- Moving plate that joins an air cylinder to a spinning vertical spindle; strokes 60 mm at 100 mm/s.
- Datum: spindle axis, top face; y to the rear.
- Spindle: 30 mm thick, hung in a 6205 bearing (52 mm across, 15 mm wide) flush with the top. A cap over it has four M6 screws on a 66 mm circle.
- Guides: two bushings at (±60, 70), 32 mm barrels entering from below, 42 mm square flanges with four M5 screws on a 43 mm circle.
- Cylinder: M12 stud, 38 mm long, down through (0, 70), with a nut below.
- Load: 2.14 kN up at the cap, met by the cylinder, so 150 N m on the guides.
- Housing 167 mm wide inside.
- 25 a year.

Cylinder and spindle pull 70 mm apart, so the plate works in bending. Taking all 150 N m on the line through the three rear bores, where 84 mm of width is left, a 25 mm plate sees 17 MPa. Aluminium 6061-T6 carries that easily and keeps the moving mass down.

The thickness also comes from the bearing: 15 mm of seat and a 10 mm ledge under it, bored 44 mm, well clear of the spindle. It leaves room for blind threads 14 mm deep from both faces, and 13 mm of the cylinder's stud for its nut.

Seen from above, the plate is 60 mm wide at the front and 162 mm at the guides, just enough for their flanges and 2.5 mm clear of the housing each side. It is milled from a block in two set-ups. The bores for bearing and bushings matter most, since they set the spindle parallel to its guides. The bushings' bores have their 0.4 mm lead-in at the underside, because the barrels enter from below: with the lead-in at the top, they would have to start on a sharp edge.

The model, in OpenSCAD:

```openscad
// Carriage. The origin is on the spindle's axis at the underside; the brief's datum, the top face, is at z = 25.

$fn = 96;
eps = 0.01;

PITCH = [[5, 0.8], [6, 1]];
CLEAR_12 = 13.5;

// Points spaced evenly on a pitch circle.
function circle_of(d, count, z = 0, first = 45) =
    [for (k = [0 : count - 1])
        let (angle = first + 360 * k / count)
        [d / 2 * cos(angle), d / 2 * sin(angle), z]];

SPINDLE_Y = 100;
ROD_X = 60;
ROD_Y = 170;
CARRIAGE_T = 25;
BUSHING_D = 32;
BUSHING_HOLES = circle_of(43, 4);
TOP_BEARING = [25, 52, 15]; // 6205
CAP_SCREWS = circle_of(66, 4, CARRIAGE_T);
POINT = 0.3;   // length of a drill's point, in diameters
LEAD_IN = 0.4; // chamfer at the mouth of a fit

// Holes start at the origin and run up; this turns them to run down from a point.
module down(at) {
    translate(at) mirror([0, 0, 1]) children();
}

// Plain holes, right through a wall of that depth.
module drill(d, depth) {
    translate([0, 0, -eps]) cylinder(d = d, h = depth + 2 * eps);
}

// Fits with a lead-in, reamed or bored; a blind one is a seat with a flat floor.
module ream(d, depth, blind = false) {
    end = blind ? depth : depth + eps;
    rotate_extrude()
        polygon([
            [0, -eps],
            [d / 2 + LEAD_IN, -eps],
            [d / 2 + LEAD_IN, 0],
            [d / 2, LEAD_IN],
            [d / 2, end],
            [0, end]
        ]);
}

// Blind tapped holes, drilled three pitches deeper.
module tap(m, depth) {
    pitch = lookup(m, PITCH);
    core = round((m - pitch) * 10 + 0.1) / 10;
    drilled = depth + 3 * pitch;
    rotate_extrude()
        polygon([
            [0, -eps],
            [m / 2, -eps],
            [m / 2, depth],
            [core / 2, depth],
            [core / 2, drilled],
            [0, drilled + POINT * core]
        ]);
}

y = ROD_Y - SPINDLE_Y;

module plan() {
    offset(r = 8) offset(delta = -8)
        polygon([
            [-30, -44],
            [30, -44],
            [ROD_X + 21, y - 30],
            [ROD_X + 21, y + 24],
            [-ROD_X - 21, y + 24],
            [-ROD_X - 21, y - 30]
        ]);
}

module carriage() {
    difference() {
        linear_extrude(CARRIAGE_T) plan();

        down([0, 0, CARRIAGE_T]) ream(TOP_BEARING[1], TOP_BEARING[2], blind = true);
        down([0, 0, CARRIAGE_T - TOP_BEARING[2]]) drill(44, CARRIAGE_T - TOP_BEARING[2]);

        for (s = [1, -1])
            translate([s * ROD_X, y, 0]) {
                ream(BUSHING_D, CARRIAGE_T); // lead-in below, where the barrels enter
                for (p = BUSHING_HOLES) translate(p) tap(5, 14);
            }

        down([0, y, CARRIAGE_T]) drill(CLEAR_12, CARRIAGE_T);
        for (p = CAP_SCREWS) down(p) tap(6, 14);
    }
}

carriage();
```
